- Socket half of a plug-in wrist for a prosthetic hand. Heights run from the end of the hand's spigot, positive toward the hand.
- Spigot: 31.94 mm in diameter, straight up to 30.2 mm. Above that it is 40.6 mm, and at 32.7 mm the hand's 45 mm shoulder begins. Seven locking balls of 4 mm at 12.6 mm reach out to 16.9 mm radius.
- Sixteen spring noses with a 2 mm tip radius, between 27 and 30.2 mm, press outward at about 21 mm radius. The wrist should click every 15 degrees. Four screws hold the noses' rings from below; their heads reach down to 25.4 mm and out to 20.3 mm radius.
- A dog on the hand sweeps between 8.1 and 11.9 mm radius, down to −3.7 mm. It must be stopped at one angle, against 5 N m.
- An electrical plug with a 10 mm shank stands on the axis, held by a nut 12 mm across flats.
- It sits removably in a ring laminated into the socket, with a bore of about 36 mm up to 23.8 mm and 45 mm above.
- Pull: 250 N. Sweat. 1,500 a year.

Balls and noses would soon groove a soft metal, and sweat would rust an ordinary hard one. I turn the insert in one piece from stainless 420 and induction-harden it from the ball track up to the notches. The M36 × 1 thread that holds it in the ring lies lower, from 3.5 to 8.5 mm, and stays soft. It is set with a thread locker that tools undo, or the 5 N m at the stop could unscrew it.

The bore is 32.02 mm. At 12.6 mm a track opens to 34 mm with sloping sides, and 250 N puts 36 N on each ball on average. Outside the track 1 mm of wall remains.

Above it the mouth widens to 41.6 mm and has 24 notches, 0.4 mm deep, with 25 degree flanks and round crests. A groove below them holds grease.

The floor is 1.2 mm thick with a 10.1 mm hole for the plug. That is too thin for a stop pin, which takes 5 / 0.0105 = 480 N. A lug under the floor makes its 3 mm hole 4 mm deep.

The model, in build123d:

```python
"""Coupling insert. The stop pin lies on x."""

import math
from build123d import *

PRESS = 0.02
LEAD_IN, PIN_LEAD_IN = 0.3, 0.2


def polar(radius, angle, centre=(0, 0)):
    return centre[0] + radius * math.cos(math.radians(angle)), centre[1] + radius * math.sin(math.radians(angle))


def stepped(start, *steps, first=0.0, last=0.0):
    """A turned outline as (diameter, z), from steps (diameter, z of its end); first and last are the end chamfers, negative in a bore."""
    points = []
    for d, end in steps:
        points, start = [*points, (d, start), (d, end)], end
    (d0, z0), (d1, z1) = points[0], points[-1]
    head = [(d0 - 2 * first, z0), (d0, z0 + abs(first))] if first else points[:1]
    tail = [(d1, z1 - abs(last)), (d1 - 2 * last, z1)] if last else points[-1:]
    return [*head, *points[1:-1], *tail]


SPIGOT_D = 32
SPIGOT_L = 32.7
WRIST_D = 45
BALL_Z = 12.6
STOP_R = 10.5
STOP_D = 3
RATCHET_Z = SPIGOT_L - 2.5  # the rings' seat, under the lead-in of the coupling insert
RATCHET_RINGS = 4
RATCHET_T = 0.8
NOSE_R = 2
NOTCHES, NOTCH_DEPTH, NOTCH_FLANK, NOTCH_FLOOR_R, NOTCH_CREST_R = 24, 0.4, 25, 1.6, 1.5
MOUTH_D, MOUTH_Z, GREASE_GROOVE = 41.6, RATCHET_Z - RATCHET_RINGS * RATCHET_T - 1.9, (42.8, 1.6)
NOSE_SEAT = MOUTH_D / 2 + NOTCH_DEPTH - NOSE_R
FLOOR_Z, STOP_LUG_Z, STOP_LUG_R, STOP_LUG_W = (-5.2, -4), -8, 7.5, 6
COLLAR_D, COLLAR_Z, SOCKET_THREAD, THREAD_Z, HARD_Z = WRIST_D - 0.06, 23.8, (36, 1), (3.5, 8.5), 10
INSERT_D, INSERT_FIT, TRACK_D, LAND_Z = 33.8, SPIGOT_D + 0.02, 34, BALL_Z + 2.8
INSERT_OUT = [*stepped(STOP_LUG_Z, (INSERT_D, THREAD_Z[0] - 1.1)), *stepped(THREAD_Z[0], (SOCKET_THREAD[0], THREAD_Z[1]), (34.6, HARD_Z), (SOCKET_THREAD[0], COLLAR_Z - 0.5)),
              (SOCKET_THREAD[0] + 1, COLLAR_Z), *stepped(COLLAR_Z, (COLLAR_D, SPIGOT_L - 0.1), last=0.15)]
TRACK = [(INSERT_FIT, BALL_Z - 1.8), (TRACK_D, BALL_Z - 0.6), (TRACK_D, BALL_Z + 0.6), (INSERT_FIT, BALL_Z + 1.8)]
INSERT_BORE = [*stepped(STOP_LUG_Z, (2 * STOP_LUG_R, FLOOR_Z[0]), (10.1, FLOOR_Z[1])), (INSERT_FIT, FLOOR_Z[1]), *TRACK, (INSERT_FIT, LAND_Z),
               *stepped(LAND_Z + 1.1, (34.2, MOUTH_Z), last=-0.8),
               *stepped(MOUTH_Z, (GREASE_GROOVE[0], MOUTH_Z + GREASE_GROOVE[1]), (MOUTH_D, RATCHET_Z)), (MOUTH_D + 2.2, SPIGOT_L - 0.1)]


def section(outside, bore=None):
    """Half the section of a turned piece."""
    bore = bore or [(0, outside[0][1]), (0, outside[-1][1])]
    return Plane.XZ * Face(Wire.make_polygon([(d / 2, z) for d, z in [*outside, *bore[::-1]]]))


DOWN = (Align.CENTER, Align.CENTER, Align.MAX)


def hole(d, depth):
    """A hole down from each of the current places."""
    Cylinder(d / 2, depth, align=DOWN, mode=Mode.SUBTRACT)


def seat(d, depth, lead_in=LEAD_IN):
    """A hole with a lead-in."""
    hole(d, depth)
    Cone(d / 2, d / 2 + lead_in, lead_in, align=DOWN, mode=Mode.SUBTRACT)


def beside_dog(width):
    """What is cut away from a turned lip, to leave one dog of that width on x."""
    with BuildSketch() as sketch:
        Circle(WRIST_D)
        Rectangle(WRIST_D / 2, width, align=(Align.MIN, Align.CENTER), mode=Mode.SUBTRACT)
    return sketch.face()


def notched_mouth():
    """The outline that the ratchet's noses run on, with a notch on x: flat flanks, a round floor and round crests."""
    apex, reach = NOSE_SEAT + NOSE_R / math.cos(math.radians(NOTCH_FLANK)), 2.2
    with BuildSketch() as sketch:
        Circle(MOUTH_D / 2)
        with PolarLocations(apex, NOTCHES):
            Polygon((0, 0), polar(reach, 90 + NOTCH_FLANK), polar(reach, -90 - NOTCH_FLANK), align=None)
        fillet([v for v in sketch.vertices() if math.hypot(v.X, v.Y) < apex - 0.1], NOTCH_CREST_R)
        fillet([v for v in sketch.vertices() if math.hypot(v.X, v.Y) > apex - 0.01], NOTCH_FLOOR_R)
    return sketch.face()


with BuildPart() as part:
    revolve(section(INSERT_OUT, INSERT_BORE), Axis.Z)
    extrude(Pos(0, 0, SPIGOT_L) * notched_mouth(), SPIGOT_L - MOUTH_Z, dir=(0, 0, -1), mode=Mode.SUBTRACT)
    extrude(Pos(0, 0, STOP_LUG_Z) * beside_dog(STOP_LUG_W), FLOOR_Z[0] - STOP_LUG_Z, dir=(0, 0, 1), mode=Mode.SUBTRACT)
    with Locations(Location((STOP_R, 0, STOP_LUG_Z), (180, 0, 0))):
        seat(STOP_D - PRESS, FLOOR_Z[1] - STOP_LUG_Z, PIN_LEAD_IN)

result = part.part
```
